- One of four posts that hold the top deck of a lamp tower above a ring carrying the lamps' clips.
- Ring: 2.28 mm thick, from radius 73 to 105 mm, with a 5.5 mm hole at radius 82 mm for each post. Its top face is the datum.
- Top deck: underside 136.7 mm above the datum, web 4 mm thick, a 5.5 mm hole above each post. An M5 x 16 screw comes down through it.
- From below, an M5 stud stands 11.4 mm out of the ring.
- A reflector tube of 71 mm radius stands inside the four posts.
- The lamps' headroom depends on this height.
- The posts bond the top deck to earth. The deck's seats for them are left bare.
- 800 a year; up to 80 N of pull or push on each. Exposed to UV-C throughout.

Strength hardly matters here. A 9.525 mm hexagon has 79 mm² of section, about 59 mm² round an M5 thread, so 80 N gives 1.4 MPa. What counts is length and a way to tighten both ends.

I saw the rod from hexagonal 6061 bar to 136.7 mm. The flats take a spanner, which stops the rod from turning while stud and screw are tightened; a round bar would need flats milled on. Both ends are tapped M5, 14 mm deep. The stud uses 11.4 mm of that and the screw 12 mm, so neither bottoms before it clamps.

Across its corners the rod measures 11 mm. At radius 82 mm it stands wholly on the clip ring and stays 5.5 mm clear of the reflector. Bare metal also suits the UV-C, which would age a plastic spacer, and it carries the earth to the top deck. So the rod's ends and threads must not be anodised or painted.

CAD program (OpenSCAD, mm):

```openscad
// Upper rod.

$fn = 96;

SHEET_T = 2.28;
ROD_AF = 9.525;
CLIP_Z = 1221;
TOP_Z = 1360;
UPPER_ROD_L = TOP_Z - CLIP_Z - SHEET_T;
PITCH = 0.8;  // M5
TAP_DEPTH = 14;
EPS = 0.01;

module bore(d, depth) {
    translate([0, 0, -depth])
        cylinder(d = d, h = depth + EPS);
}

// A blind thread, drilled two pitches deeper.
module tap_hole(size, depth) {
    bore(size, depth);
    bore(size - PITCH, depth + 2 * PITCH);
}

module tapped_ends(length) {
    rotate([180, 0, 0]) children();
    translate([0, 0, length]) children();
}

module rod(length) {
    difference() {
        cylinder(r = ROD_AF / 2 / cos(30), h = length, $fn = 6);
        tapped_ends(length) tap_hole(5, TAP_DEPTH);
    }
}

rod(UPPER_ROD_L);
```
